Behind the rotor of a mine-clearing flail hangs a curtain of 51 short chains that stops thrown stones. The chains hang on a 10 mm rod, 1,560 mm long, and this part holds the rod to the tool's steel back wall.

Datum is the rod's axis. The wall's face is 26 mm in front of it and leans by 17 mm in 100, its top forward. Chains hang every 30 mm along the rod. Their first links are 8 mm thick across the rod's length. The second links lie crosswise, 28 mm wide, and begin 19 mm below the axis. All must swing freely.

The curtain weighs 10 kg, but soil and stones beat on it all day. The rod has to slide out sideways to replace chains. Ten supports share it on each machine, so we need 600 a year.

The support has to live between two chains. At the first links there are 22 mm free, so a 6 mm plate on edge passes easily. At the crosswise second links only 2 mm is left, and no useful plate fits. It therefore has to end above them: I stop it 16 mm below the rod's axis, 3 mm clear.

That gives a small flat tab, laser-cut from S355 and welded to the wall on edge. Its root is 40 mm high and cut to the wall's lean, so it stands level without packing. It narrows to 32 mm at its free end, 16 mm behind the axis, with 10 mm corners that don't snag a swinging chain.

The hole is 10.3 mm. Ten holes have to line up after welding, and the rod must still slide through them. The play is only 0.15 mm each way, and tabs set one by one would stray further, so all ten are welded with a straight 10 mm bar through their holes. Eleven millimetres of steel remain behind the hole, ample for a rod held at ten places.

The part in CadQuery (millimetres):

```python
"""Curtain hanger.

Drawn from the rotor's axis, with X forward, Y up and Z along the rod; the rod's axis lies at CURTAIN_ROD.
"""

import cadquery as cq

LIGHT = 6
PLAY = 0.3  # of a pin or boss in a cut hole
BACK_WALL = [(-369.2, 443.1), (-488, 160, 450), (-505, 60)]  # its rear face
CURTAIN_ROD = (-528, 78)


def along_x(a, b, x):
    """The point of the line from a to b that has this x."""
    return x, a[1] + (b[1] - a[1]) * (x - a[0]) / (b[0] - a[0])


def on_back_wall(y):
    a, b = BACK_WALL[:2] if y > BACK_WALL[1][1] else BACK_WALL[1:]
    return along_x(a[1::-1], b[1::-1], y)[::-1]


x, y = CURTAIN_ROD
outline = (
    cq.Sketch()
    .polygon([
        on_back_wall(y + 24),
        (x - 16, y + 16),
        (x - 16, y - 16),
        on_back_wall(y - 16),
        on_back_wall(y + 24),
    ])
    .vertices("<X")
    .fillet(10)
    .reset()
    .push([CURTAIN_ROD])
    .circle((10 + PLAY) / 2, mode="s")
    .reset()
)

result = cq.Workplane("XY").placeSketch(outline).extrude(LIGHT / 2, both=True)
```
